Three cables lie on the 5 mm steel floor of a pallet truck's leg, under moving lift parts, and need a cover that keeps them in place; the truck has two such legs, so 400 covers are made a year. Measured across from the leg's centreline, the cables are a flat one 12 × 4 at -12, a round one of 4 at 0 and one of 3 at +12. Lift pins cross 7 mm above the floor, anywhere from 85 to 298 mm along the leg from the load face; push rods run lengthwise with their inner faces at ±33 and their lower edges 2 mm above the floor, and motor plugs begin at 310.

There are only 7 mm under the pins, so the height decides the shape. The tallest cable takes 4 mm, its play 0.4 and the roof 1, which makes 5.4 and leaves 1.6 under the pins. The duct is open underneath: the cables are laid first, and it is lowered over them, with a channel for each.

It runs from 66 to 302 mm, past the pins' whole range and short of the motor plugs. Its feet are 3 mm thick and 61 wide, so they end 2.5 mm inside the rods. Six M4 button screws hold them to the floor; their heads reach 5.2 mm, below the duct's roof.

PA12 sintered from powder gives the three channels, thin roof and feet in one piece, and doesn't cut the cables' jackets as a sheet edge might. At 400 a year it needs no mould.

CAD program (FreeCAD, mm):

```python
"""Heel duct. Open underneath, it is screwed down over the three cables on the leg's floor, under the heel scissor's pins."""

import FreeCAD as App
import Part
from FreeCAD import Vector

FLOOR_CABLE_Y = 12
FLOOR_CABLES = [(-12, 4, 12), (0, 4, 4), (FLOOR_CABLE_Y, 3, 3)]  # place across the leg, thickness and width: motor, feedback, tip sensor
DUCT_WALL = 1
DUCT_PLAY = 0.4
DUCT_FOOT = 3
HEEL_DUCT_X, HEEL_DUCT_W, HEEL_DUCT_FEET_W, HEEL_DUCT_SCREWS = (66, 302), 40, 61, [(x, y) for x in (80, 180, 280) for y in (-25, 25)]


def drilled(places, diameter, depth):
    """Cutters for holes that go down the Z of each place."""
    return [Part.makeCylinder(diameter / 2, depth, place - Vector(0, 0, depth)) for place in places]


start, end = HEEL_DUCT_X
length = end - start
feet = Part.makeBox(length, HEEL_DUCT_FEET_W, DUCT_FOOT, Vector(start, -HEEL_DUCT_FEET_W / 2, 0))
body = Part.makeBox(length, HEEL_DUCT_W, FLOOR_CABLES[0][1] + DUCT_PLAY + DUCT_WALL, Vector(start, -HEEL_DUCT_W / 2, 0))
duct = feet.fuse(body).removeSplitter()

for y, thick, wide in FLOOR_CABLES:
    w, h = wide + DUCT_PLAY, thick + DUCT_PLAY
    channel = Part.makeBox(length, w, 2 * h, Vector(start, y - w / 2, -h))
    channel = channel.makeFillet(1, [e for e in channel.Edges if abs(e.Length - length) < 1e-6])
    duct = duct.cut(channel)

duct = duct.cut(drilled([Vector(*p, DUCT_FOOT) for p in HEEL_DUCT_SCREWS], 4.5, DUCT_FOOT))

result = duct.removeSplitter()
Part.show(result)
```
